Please design the fixed foot of a small robot arm, which turns on it about a vertical axis. Datum: mounting face z = 0 and that axis, x forward.

- Bench: four M10 bolts on a 130 mm square; 6 mm dowels at x = 46, y = ±70.
- Reducer: 85 mm hub seated at z = 154, twelve M4 on 77 mm, in threes 22.5° apart, the middle ones on the x and y axes.
- Motor: hangs from z = 144; pilot 50, four M4 on 70 mm, body 60 square and 102 long.
- Turning shoulder: 172 mm across, from z = 182.
- Cable loop: rolls between radii 52 and 72, z = 48 to 160, and comes from the rear.
- Socket panel: 104 by 146 mm at x = -160, centred on z = 92; six M4 at y = ±46, z = 28, 92 and 156.
- Behind the panel, seated at x = -94: battery board, four M3 on 55 by 25 mm about z = 102; battery, two M3 at y = ±33, z = 138.
- Bottom lid: 140 mm, seated at z = 5, six M4 on 130 mm.
- Small fittings: an M4 earth screw in the motor's well, an M3 cable tie mount on the floor of the cable ring, a 50 x 1 mm O-ring round the motor's pilot, and a 4 mm key that sets the axis to zero, in a notch at the rear of the top rim, y = 22.
- Stop piece: two M6 at x = -99, y = ±16, z = 168; takes 1.5 kN.

Allow 400 N m tipping at the foot and 140 N m turning. Dry indoor use; 1,500 a year.

The motor's well and the rear box widen behind their mouths, and the cable ring is deep and narrow, so I cast the base in A356 on sand cores. A gravity die suits 1,500 a year. It parts at y = 0, with draft to both sides.

The outer wall is 6 mm. Inside it, a pedestal of 50.5 mm radius surrounds the motor and leaves the ring free for the cable loop. A 72 by 52 mm window opens the box to both: its upper 32 mm lead into the ring, and the rest, below the ring's floor, into the motor's well.

The pedestal ends in a deck, machined to 10 mm between the motor's face and the reducer's. The hub seat and the motor's pilot bore are both cut from above, so that they are in line.

The foot is 13 mm thick under the bolt heads. As the arm turns, the tipping peak can also come over a corner, and then puts 400 / (0.13 × √2) = 2.2 kN on one bolt. The heads' seats are cut from behind, as the body stands over them. The stop piece gets a milled pad on top of the box, with threads right through the 8 mm of metal there.

The model, in build123d:

```python
"""Base."""

import functools
import math
from collections import namedtuple
from build123d import *

SEAM_1 = 181.5
CENTRE = (0, 0)
STOCK = 2
DRAFT = 0.022
LEAD_IN = 0.3
PITCH = {2.5: 0.45, 3: 0.5, 4: 0.7, 5: 0.8, 6: 1, 8: 1.25, 12: 1}
CLEAR = {2.5: 2.9, 3: 3.4, 4: 4.5, 5: 5.5, 6: 6.6, 10: 11}
GLAND_WIDE, GLAND_DEEP = 1.4, 0.8  # the groove of an O-ring, as shares of its cord
RING_LEAD = 30
NOTCH = (10, 4, 1.5)
Cut = namedtuple("Cut", "kind axis spots size start end frame", defaults=[Location()])


def polar(radius, angle, centre=CENTRE):
    return centre[0] + radius * math.cos(math.radians(angle)), centre[1] + radius * math.sin(math.radians(angle))


def spaced(count, first=0):
    return tuple(first + 360 * k / count for k in range(count))


def circle_of(diameter, angles, centre=CENTRE):
    return [polar(diameter / 2, a, centre) for a in angles]


def corners(width, height, centre=CENTRE):
    return [(centre[0] + u * width / 2, centre[1] + v * height / 2) for u, v in ((1, 1), (-1, 1), (-1, -1), (1, -1))]


Reducer = namedtuple("Reducer", "name ring thick ring_circle ring_holes hub height hub_circle hub_holes screw thread cup bore grams")
SQUARE_12 = tuple(a + b for a in spaced(4) for b in (-22.5, 0, 22.5))
SIZE_25 = Reducer("size 25, with Oldham coupling", 110, 18, 102, spaced(12, 15), 85, 32, 77, SQUARE_12, 4, 9, 62, 14, 1310)
PILOT_SEAL = (50, 1)
PILOT_RECESS = PILOT_SEAL[0] + 2 * GLAND_WIDE
ShaftEnd = namedtuple("ShaftEnd", "d length key key_length sunk screw washer")
END_14 = ShaftEnd(14, 12.5, 5, 12, 3, 5, (5.3, 20, 1.5))
Motor = namedtuple("Motor", "name frame flange stator brake encoder shaft reach end pilot circle screw bore grams")
SERVO_400 = Motor("400 W 1.27 N m", 60, 6, 58, 24, 20, 17, 17.5, END_14, 50, 70, 4, 0, 1700)
MOTOR_HOLES = spaced(4, 45)
BASE_TOP, BASE_R, WAIST_R, FOOT, FOOT_HOLES, FOOT_SEAT = SEAM_1 - 0.5, 86, 76, 156, 130, 13
BOX_BACK, BOX_WIDE, BOX_LOW, BOX_HIGH = -160, 104, 19, 165
BOX_AT = (0, (BOX_LOW + BOX_HIGH) / 2)
CABLE_FLOOR = 46
DECK_UNDER = 144
DECK_TOP = 154
LID_SEAT = 5
LID_D = 140
BOARD_SEAT = -94
BOARD_AT = (0, 102)
BATTERY_AT = (0, 138)
STOP_AT = (-99, 0)
STOP_SEAT = 168
STOP_PLATE = 20
STOP_FOOT = (46, 7)
LOOP_R = 63
LOOP_LOW = 262
J1_NOTCH = (-85.5, 22)
FOOT_BOLTS = Cut("drill", "Z", corners(FOOT_HOLES, FOOT_HOLES), CLEAR[10], 0, 19)  # for four M10 bolts, which belong to the bench
LID_TAPS = Cut("tap", "Z", circle_of(130, spaced(6, 30)), 4, LID_SEAT, LID_SEAT + 7.5)
J1_HUB_HOLES = Cut("drill", "Z", circle_of(SIZE_25.hub_circle, SIZE_25.hub_holes), CLEAR[4], DECK_TOP, DECK_UNDER - 3)
J1_MOTOR_SEAT = Cut("pocket", "Z", [CENTRE], (86, 44), DECK_UNDER - 5, DECK_UNDER)
J1_MOTOR_TAPS = Cut("tap", "Z", circle_of(SERVO_400.circle, MOTOR_HOLES), 4, DECK_UNDER, DECK_UNDER + 7.1)
J1_SEAL_RECESS = Cut("pocket", "Z", [CENTRE], (PILOT_RECESS, 44), DECK_UNDER, DECK_UNDER + GLAND_DEEP)
PANEL_TAPS = Cut("tap", "X", [(y, BOX_AT[1] + z) for y in (-46, 46) for z in (-64, 0, 64)], 4, BOX_BACK, BOX_BACK + 8.5)
BOARD_HOLES = corners(55, 25)
BOARD_TAPS = Cut("tap", "X", [(y, BOARD_AT[1] + z) for y, z in BOARD_HOLES], 3, BOARD_SEAT, BOARD_SEAT + 6)
BATTERY_TAPS = Cut("tap", "X", [(y, BATTERY_AT[1]) for y in (-33, 33)], 3, BOARD_SEAT, BOARD_SEAT + 7)
STOP_TAPS = Cut("tap", "Z", [(STOP_AT[0], y) for y in (-16, 16)], 6, STOP_SEAT, STOP_SEAT - 12)
EARTH_BOSS, EARTH_SEAT = 14, 34  # under the floor of the cable ring
BASE_EARTH_TAP = Cut("tap", "Z", [polar(52, 125)], 4, EARTH_SEAT, EARTH_SEAT + 8.5)
LOOP_TAP = Cut("tap", "Z", [polar(LOOP_R, LOOP_LOW)], 3, CABLE_FLOOR, CABLE_FLOOR - 8)
BASE_CUTS = [
    Cut("face", "Z", [CENTRE], (FOOT + 6, FOOT + 6, 0), -5, 0),
    Cut("pocket", "Z", [CENTRE], (LID_D + 1, 118), 0, LID_SEAT),
    Cut("backface", "Z", circle_of(242, spaced(4, 45)), (80, 20), FOOT_SEAT, FOOT_SEAT + 5),  # the bolts' seats
    Cut("pocket", "Z", BASE_EARTH_TAP.spots, (EARTH_BOSS + 1, 0), EARTH_SEAT - 3, EARTH_SEAT),
    J1_MOTOR_SEAT, J1_SEAL_RECESS, FOOT_BOLTS, LID_TAPS, BASE_EARTH_TAP,
    Cut("ream", "Z", [(46, -70), (46, 70)], 6, 0, 8),  # 6 H7 dowel holes
    Cut("pocket", "Z", [CENTRE], (2 * BASE_R + 0.6, 154), BASE_TOP + 5, BASE_TOP),
    Cut("slab", "Z", [(37, 0)], (24, 28, 4), BASE_TOP + 8, DECK_TOP + 5),  # takes off the ingate
    Cut("pocket", "Z", [CENTRE], (108, 44), DECK_TOP + 6, DECK_TOP + 3),
    Cut("seat", "Z", [CENTRE], (SIZE_25.hub, 44), DECK_TOP + 3, DECK_TOP),
    Cut("seat", "Z", [CENTRE], (SERVO_400.pilot + 0.01, 44), DECK_TOP, DECK_UNDER - 3),
    Cut("slab", "Z", [(STOP_AT[0] - 3, 0)], (28, STOP_FOOT[0] + 24, 8), STOP_SEAT + 4, STOP_SEAT),
    Cut("slab", "Z", [J1_NOTCH], NOTCH, BASE_TOP, BASE_TOP - 2),
    J1_HUB_HOLES, J1_MOTOR_TAPS, STOP_TAPS, LOOP_TAP,
    *[Cut("slab", "Z", [(BOX_BACK - 11, 0)], (22, BOX_WIDE + 24, 10), start, end) for start, end in ((BOX_HIGH + 3, BOX_AT[1] - 1), (BOX_LOW - 3, BOX_AT[1]))],
    PANEL_TAPS, BOARD_TAPS, BATTERY_TAPS,
]


def point(axis, spot, level):
    u, v = spot
    return Vector({"X": (level, u, v), "Y": (u, level, v), "Z": (u, v, level)}[axis])


def seat(axis, spot, level, way=1, turn=0):
    """The place of a piece whose z runs along the axis (way = -1: against it)."""
    return Plane(point(axis, spot, level), point(axis, polar(1, turn), 0), point(axis, CENTRE, way)).location


def rod(axis, spot, diameter, start, end, taper_to=None):
    plane = Plane(seat(axis, spot, start, end - start, 40))
    if taper_to:
        return Solid.make_cone(diameter / 2, taper_to / 2, abs(end - start), plane)
    return Solid.make_cylinder(diameter / 2, abs(end - start), plane)


def outline(points, radii):
    """A flat face through the points, each corner rounded by its radius."""
    face = Face(Wire.make_polygon(points))
    for corner, radius in zip(points, radii):
        if radius:
            face = face.fillet_2d(radius, [face.vertices().sort_by_distance(corner)[0]])
    return face


def prism(axis, spots, start, end):
    """Spots are (u, v) or (u, v, corner radius)."""
    face = outline([point(axis, s[:2], start) for s in spots], [sum(s[2:]) for s in spots])
    return Solid.extrude(face, point(axis, CENTRE, end - start))


def slab(axis, spot, size, start, end):
    return prism(axis, [(*c, size[2]) for c in corners(size[0], size[1], spot)], start, end)


def spun(profile):
    """A body of revolution about z; the profile's points are (r, z) or (r, z, corner radius)."""
    face = outline([Vector(*polar(p[0], 40), p[1]) for p in profile], [sum(p[2:]) for p in profile])
    return Solid.revolve(face, 360, Axis.Z)


def beyond(level, way, half_width):
    """What lies past an end face along z, with the face's machining stock and its draft from the parting."""
    ridge = level + way * (STOCK + DRAFT * half_width)
    eaves = ridge - way * DRAFT * 120
    return prism("X", [(-120, eaves), (0, ridge), (120, eaves), (120, level + way * 30), (-120, level + way * 30)], -120, 120)


def pilot_hole(cut):
    """Diameter and depth of the drill that goes first."""
    depth = abs(cut.end - cut.start)
    if cut.kind == "tap":
        return cut.size - PITCH[cut.size], depth + 2 * PITCH[cut.size]
    return (cut.size - 0.2, depth + 1) if cut.kind == "ream" else (cut.size, depth)


def chips(cut, spot):
    """What one cut takes away at one of its spots."""
    way, depth = math.copysign(1, cut.end - cut.start), abs(cut.end - cut.start)
    if cut.kind in ("face", "slab"):
        return slab(cut.axis, spot, cut.size, cut.start, cut.end)
    if cut.kind in ("pocket", "backface", "backseat"):
        return rod(cut.axis, spot, cut.size[0], cut.start, cut.end)
    if cut.kind == "groove":
        radius, width, first, last = cut.size
        at = lambda r, a, side=0: point(cut.axis, polar(side * width / 2, a + 90, polar(r, a, spot)), cut.start)
        flanks = [Edge.make_three_point_arc(at(r, first), at(r, (first + last) / 2), at(r, last)) for r in (radius - width / 2, radius + width / 2)]
        ends = [Edge.make_three_point_arc(at(radius - width / 2, a), at(radius, a, side), at(radius + width / 2, a)) for a, side in ((first, -1), (last, 1))]
        return Solid.extrude(Face(Wire([flanks[0], ends[1], flanks[1], ends[0]])), point(cut.axis, CENTRE, way * depth))
    if cut.kind == "slot":
        length, width, turn = cut.size
        at = lambda end, angle: point(cut.axis, polar(width / 2, turn + end + angle, polar((length - width) / 2, turn + end, spot)), cut.start)
        ends = [Edge.make_three_point_arc(*[at(end, angle) for angle in (-90, 0, 90)]) for end in (0, 180)]
        flanks = [Edge.make_line(at(end, 90), at(end + 180, -90)) for end in (0, 180)]
        return Solid.extrude(Face(Wire([ends[0], flanks[0], ends[1], flanks[1]])), point(cut.axis, CENTRE, way * depth))
    if cut.kind == "vee":
        (length, turn), half = cut.size, depth * math.tan(math.radians(60))
        first = polar(-length / 2, turn, spot)
        section = [point(cut.axis, polar(side * half, turn + 90, first), cut.start) for side in (-1, 1)] + [point(cut.axis, first, cut.end)]
        return Solid.extrude(outline(section, ()), point(cut.axis, polar(length, turn), 0))
    if cut.kind == "seat":
        r = cut.size[0] / 2
        profile = [(r + LEAD_IN, 0), (r, LEAD_IN), (r, depth), (0, depth)]
    elif cut.kind == "funnel":
        r, slope = cut.size[0] / 2, math.tan(math.radians(RING_LEAD))
        profile = [(r + slope * depth, 0), (r - slope, depth + 1), (0, depth + 1)]
    else:
        drill, deep = pilot_hole(cut)
        profile = [(cut.size / 2, 0), (cut.size / 2, depth)] + [(drill / 2, depth), (drill / 2, deep)] * (cut.kind != "drill") + [(0, deep + 0.18 * drill)]
    return seat(cut.axis, spot, cut.start, way) * spun([(0, 0), *profile])


def machine(cuts):
    """Takes the cuts out of the part that is being built: faces and bores one by one, then all holes."""
    holes = [c for c in cuts if c.kind in ("drill", "ream", "tap")]
    for group in [[c] for c in cuts if c not in holes] + [holes] * bool(holes):
        add([c.frame * chips(c, s) for c in group for s in c.spots], mode=Mode.SUBTRACT)


def base_drum(wall=0):
    side = Edge.make_three_point_arc((WAIST_R - 1 - wall, 0, 10), (83.5 - wall, 0, 100), (BASE_R - wall, 0, BASE_TOP + 6))
    face = Face(Wire([side, *Wire.make_polygon([side @ 1, (0, 0, BASE_TOP + 6), (0, 0, 10), side @ 0], close=False).edges()]))
    return Rot(0, 0, 180) * Solid.revolve(face, 360, Axis.Z)


@functools.cache
def base_pattern():
    half, box, fall, tip, pad = FOOT / 2, BOX_WIDE / 2, DRAFT * BOX_WIDE / 2, STOP_AT[0] - STOP_PLATE / 2 - 2, STOP_FOOT[0] / 2 + 2
    with BuildPart() as pattern:
        add(spun([(0, -5), (115, -5), (115, 15), (76.5, 17, 6), (75.5, 30), (0, 30)]))
        add(prism("Z", [(half + 1, 0), (half - 1, half, 10), (1 - half, half, 10), (-half - 1, 0), (1 - half, -half, 10), (half - 1, -half, 10)], -6, 31), mode=Mode.INTERSECT)
        add(base_drum())
        add(prism("X", [(0, BOX_HIGH + fall), (-box, BOX_HIGH, 8), (-box, BOX_LOW, 8), (0, BOX_LOW - fall), (box, BOX_LOW, 8), (box, BOX_HIGH, 8)], BOX_BACK - 4, -40)
            & prism("Z", [(BOX_BACK - STOCK - fall, 0), (BOX_BACK - STOCK + fall, 2 * box), (0, 2 * box), (0, -2 * box), (BOX_BACK - STOCK + fall, -2 * box)], 0, BASE_TOP))
        add(prism("Z", [(-79, -pad - 1), (tip + 0.6, -pad, 3), (tip, 0), (tip + 0.6, pad, 3), (-79, pad + 1)], BOX_HIGH - 2, STOP_SEAT + 5) - beyond(STOP_SEAT, 1, pad))
        add([beyond(0, -1, half), beyond(BASE_TOP, 1, BASE_R)], mode=Mode.SUBTRACT)
    return pattern.part


def base_cores():
    """The motor's well, the ring in which the cable loop rolls, and the connector box"""
    well = spun([(0, -25), (60, -25), (60, 13), (69, 13, 3), (72, CABLE_FLOOR - 6, 3), (44.5, CABLE_FLOOR - 6, 4),
                 (44.5, DECK_UNDER - STOCK, 2), (23, DECK_UNDER - STOCK), (23, BASE_TOP), (0, BASE_TOP)])
    well -= rod("Z", BASE_EARTH_TAP.spots[0], EARTH_BOSS, EARTH_SEAT - STOCK, CABLE_FLOOR - 1, EARTH_BOSS + 0.6)
    pedestal = spun([(0, 0), (90, 0), (90, CABLE_FLOOR), (50.5, CABLE_FLOOR, 3), (50.5, DECK_TOP + 3 + STOCK), (40, DECK_TOP + 3 + STOCK), (39, DECK_TOP + STOCK), (0, DECK_TOP + STOCK)])
    box = slab("X", BOX_AT, (BOX_WIDE - 11, BOX_HIGH - BOX_LOW - 10, 5), BOX_BACK + 10, -50) - base_drum()
    box -= [rod("X", spot, 9, BOARD_SEAT, -70) for spot in BOARD_TAPS.spots + BATTERY_TAPS.spots]
    mouth = slab("X", BOX_AT, (BOX_WIDE - 23, BOX_HIGH - BOX_LOW - 20, 6), BOX_BACK - 25, BOX_BACK + 12)
    window = slab("X", (0, 52), (72, 52, 8), -100, -58)
    return [well, base_drum(6) - pedestal, box, mouth, window]


pattern = base_pattern()
cores = base_cores()
cuts = BASE_CUTS

with BuildPart() as link:
    add(pattern)
    for core in cores:
        add(core, mode=Mode.SUBTRACT)
    machine(cuts)

result = link.part
```
